One washable piece: a cat's food dish with the foot of a mountain-shaped dispenser in it. Datum: dish axis, top of its fixed seat = 0, outlet toward -y.

- Seat: rim radius 73, three 10 mm beads to 73.6 just below 0, a 3.5 mm notch at the rear; ribs up to -8.7.
- Dispenser axis: y +31. A covered motor, 45 x 24 mm, stands there up to +19.1, with its middle 5.5 mm to +x of the axis.
- Metering floor: 73.8 mm across, rests at +19.4; drops food 25 mm ahead of that axis.
- Hopper: 80.4 mm across, sits at +15.1. Its bore is 76.3 mm, with an inward bead of radius 37.2 up to about +17. Four gaps in the bead, 13.5 mm wide, let it on. It turns 24° clockwise, seen from above, and the gaps then stand at 21°, 111°, 191° and 301° from +x about the dispenser axis. It must resist a straight pull.
- A lure passes outside radius 73.2, from +5 to +18.

Kibble is 8 to 12 mm and must reach the dish by itself. A muzzle needs 35 mm of flat floor. Load: 50 N down on the edge. 50,000 a year.

Food contact, washing and snap fits suit PP, moulded with mostly 2 mm walls. Dish and mountain foot are one piece, so no seam traps food.

The mountain's foot widens downward at 10° and blends into the floor. About 43 mm of flat floor remains in front. Its back is cut to about radius 71.6, which clears the lure by 1.6 mm. Behind it the floor rises at 32°, so no kibble lodges there.

The chute is 25 mm wide, twice the largest piece. It falls at 35° under the drop hole and flattens to 25° at the outlet. The dish's wall starts with a steep 4.4 mm kerb that stops rolling food.

The rim, 150 mm across, rests on the seat. A lip under it snaps over the three beads by 0.4 mm, and a key fits the rear notch.

Four lugs of radius 38 hold the hopper's bead against a pull. They are unevenly spaced, so it fits only one way. Two slides in the mould form the grooves beneath them.

CAD program (CadQuery, mm):

```python
"""Dish. The brief's datum, the top of the seat, lies at z = 58.9 here."""

import math
import cadquery as cq

DRAFT = 1
POST_Z = 40.3
SEAT_Z = POST_Z
SEAT = [(42, SEAT_Z), (52, 42.3), (62, 46.3), (69.5, 51.8), (73, 57.8)]
SEAT_BEAD_R = 73.6
SEAT_TOP_Z = 58.9
DISH_R, DISH_RIM_Z, DISH_EDGE_Z, DISH_FLOOR_Z, DISH_WALL = 75, 60.2, 57.1, 52.6, 2
RIM_W, KERB_R, KERB_Z, KERB_FOOT_R = 4.6, 64.6, 57, 2  # the wall's foot is steep, and stops rolling food
TOWER_Y, FOOT_TOP_R, FOOT_TOP_Z, FOOT_LEAN, FOOT_BLEND_R = 31, 40.3, 74, 10, 10
SPIGOT_R, SPIGOT_Z, KEY_W = 37, 78.3, 3
BAYONET_R = 38
BAYONET_Z = 76
BAYONET_ARC = 18
BAYONET_ANGLES = (45, 135, 215, 325)
PASSAGE_R = 71.5  # the foot's back is cut to this circle, so that the lure passes
BANK_Y, BANK_SLOPE = 48, 32
OUTLET_W, OUTLET_EDGE_R, SILL_R, SILL_Z, SILL_SLOPE, TROUGH_R = 25, 1.5, 43, 57.5, 25, 8
CHUTE_SLOPE, CHUTE_BEND_R, CHUTE_BEND_Y, CHUTE_Y = 35, 45, -29, -27.7  # passes pieces of 12 mm


def tan(degrees):
    return math.tan(math.radians(degrees))


def section(*path):
    """A closed sketch. A pair is a corner, and a third number rounds it."""
    corners = [step[:2] for step in path]
    sketch = cq.Sketch().polygon(corners + corners[:1])
    for step in path:
        if len(step) == 3:
            corner = cq.selectors.NearestToPointSelector((step[0], step[1], 0))
            sketch = sketch.vertices(corner).fillet(step[2]).reset()
    return sketch


def turned(*path, arc=360):
    """The solid that a section sweeps about z; part of a turn lies evenly about +x."""
    part = cq.Workplane("XZ").placeSketch(section(*path)).revolve(arc, (0, 0, 0), (0, 1, 0))
    return part.rotate((0, 0, 0), (0, 0, 1), -arc / 2) if arc < 360 else part


def pad(w, length, z0, z1, radius=0.0, draft=DRAFT):
    """A rib or block, w by length at z0 and drafted toward z1."""
    ends = []
    for z, less in ((z0, 0), (z1, abs(z1 - z0) * tan(draft))):
        end = cq.Sketch().rect(w - 2 * less, length - 2 * less)
        if radius:
            end = end.vertices().fillet(radius - less).reset()
        ends.append(end.moved(cq.Location((0, 0, z))))
    return cq.Workplane("XY").placeSketch(*ends).loft(ruled=True)


def chute(grow):
    """The trough from the drop hole to the outlet, about the mountain's axis: steep where the food lands, flatter under the hopper's edge."""
    width = OUTLET_W + 2 * grow
    sill = cq.Plane((0, -SILL_R, SILL_Z), (1, 0, 0), (0, -1, -tan(SILL_SLOPE)))
    mouth = cq.Workplane(sill).workplane(offset=5)
    start = mouth.plane.origin
    bend_y, bend_z = CHUTE_BEND_Y, SILL_Z + (SILL_R + CHUTE_BEND_Y) * tan(SILL_SLOPE)
    reach = CHUTE_BEND_R * tan((CHUTE_SLOPE - SILL_SLOPE) / 2)
    low, high = math.radians(SILL_SLOPE), math.radians(CHUTE_SLOPE)
    floor = (
        cq.Workplane("YZ")
        .moveTo(start.y, start.z)
        .lineTo(bend_y - reach * math.cos(low), bend_z - reach * math.sin(low))
        .tangentArcPoint((bend_y + reach * math.cos(high), bend_z + reach * math.sin(high)), relative=False)
        .lineTo(0, bend_z - CHUTE_BEND_Y * tan(CHUTE_SLOPE))
    )
    trough = mouth.placeSketch(
        section((-width / 2 + 0.5, -grow, TROUGH_R + grow), (width / 2 - 0.5, -grow, TROUGH_R + grow), (width / 2 + 0.6, 30), (-width / 2 - 0.6, 30))
    ).sweep(floor, transition="transformed")
    hole = pad(width + 2.6, 80, SPIGOT_Z + 10, DISH_FLOOR_Z - 2, width / 2 + 1.2, 1)
    return trough.intersect(hole.translate((0, CHUTE_Y + width / 2 + 1 - 40, 0)))


def mountain(wall):
    """The mountain's foot in its place: its outside, or the room under it."""
    foot_r, floor = FOOT_TOP_R + (FOOT_TOP_Z - DISH_FLOOR_Z) * tan(FOOT_LEAN) - wall, DISH_FLOOR_Z - wall - 0.2
    if wall:
        top = [(FOOT_TOP_R - wall + 0.3, FOOT_TOP_Z - wall), (SPIGOT_R - wall + 0.2, FOOT_TOP_Z - wall), (SPIGOT_R - wall + 0.1, SPIGOT_Z)]
    else:
        top = [(FOOT_TOP_R, FOOT_TOP_Z), (SPIGOT_R, FOOT_TOP_Z), (SPIGOT_R - 0.1, SPIGOT_Z)]
    foot = turned((0, floor - 1), (foot_r + FOOT_BLEND_R + 2, floor - 1), (foot_r + FOOT_BLEND_R + 2, floor), (foot_r, floor, FOOT_BLEND_R + wall), *top, (0, SPIGOT_Z))
    foot = foot.cut(chute(wall))
    if not wall:
        # the outlet's outer edge
        foot = (
            foot.edges()
            .filter(lambda e: math.hypot(e.positionAt(0.5).x, e.positionAt(0.5).y) > FOOT_TOP_R and e.positionAt(0.5).y < -SPIGOT_R)
            .fillet(OUTLET_EDGE_R)
        )
    passage = turned((0, floor - 1), (PASSAGE_R - wall + 0.5, floor - 1), (PASSAGE_R - wall - 0.1, SPIGOT_Z), (0, SPIGOT_Z))
    return foot.intersect(passage.translate((0, -TOWER_Y, 0))).translate((0, TOWER_Y, 0))


def bank(wall, top):
    """The floor rises to the rim behind the mountain, so that no food lodges there."""
    foot_y, low = BANK_Y + wall * 0.3, DISH_FLOOR_Z - wall
    ramp = (
        cq.Workplane("YZ")
        .polyline([(foot_y, low), (foot_y + (top - low) / tan(BANK_SLOPE), top), (DISH_R, top), (DISH_R, low)])
        .close()
        .extrude(DISH_R, both=True)
    )
    return ramp.intersect(cq.Workplane("XY").circle(DISH_R - 3).extrude(2 * top))


def dish_skin():
    """All that lies under the dish's upper side."""
    skin = turned((0, DISH_EDGE_Z - 10), (DISH_R - 1, DISH_EDGE_Z - 10), (DISH_R + 0.02, DISH_EDGE_Z - 1), (DISH_R - 0.1, DISH_RIM_Z, 1.3), (DISH_R - RIM_W, DISH_RIM_Z, 3),
                  (KERB_R + 0.8, KERB_Z, 4), (KERB_R, DISH_FLOOR_Z, KERB_FOOT_R), (0, DISH_FLOOR_Z))
    skin = skin.union(mountain(0)).union(bank(0, DISH_RIM_Z))
    # four lugs hold the hopper
    lug = turned((SPIGOT_R - 0.5, BAYONET_Z), (BAYONET_R, BAYONET_Z), (BAYONET_R, BAYONET_Z + 0.8), (SPIGOT_R - 0.5, SPIGOT_Z), arc=BAYONET_ARC)
    for a in BAYONET_ANGLES:
        skin = skin.union(lug.rotate((0, 0, 0), (0, 0, 1), a).translate((0, TOWER_Y, 0)))
    return skin


def dish_room():
    """All that lies under the dish's lower side."""
    groove_r, low = SEAT_BEAD_R + 0.1, DISH_EDGE_Z - 20
    room = turned((0, low), (DISH_R + 20, low), (DISH_R + 20, DISH_EDGE_Z), (groove_r - 0.2, DISH_EDGE_Z), (groove_r - 0.5, DISH_EDGE_Z + 0.35),
                  (groove_r, SEAT[-1][1] + 0.1), (groove_r, SEAT_TOP_Z - 0.4), (groove_r - 0.4, SEAT_TOP_Z), (DISH_R - 3.9, SEAT_TOP_Z), (KERB_R + 2.5, KERB_Z - 1.2, 2),
                  (KERB_R + 1.6, DISH_FLOOR_Z - DISH_WALL, KERB_FOOT_R + DISH_WALL), (0, DISH_FLOOR_Z - DISH_WALL))  # the rim snaps over the seat's three beads
    room = room.union(mountain(DISH_WALL)).union(bank(DISH_WALL, SEAT_TOP_Z))
    key = pad(KEY_W, 4.4, SEAT_TOP_Z, DISH_EDGE_Z)  # key for the seat's notch
    return room.cut(key.translate((0, SEAT_BEAD_R - 1.2, 0)))


result = dish_skin().cut(dish_room())
```
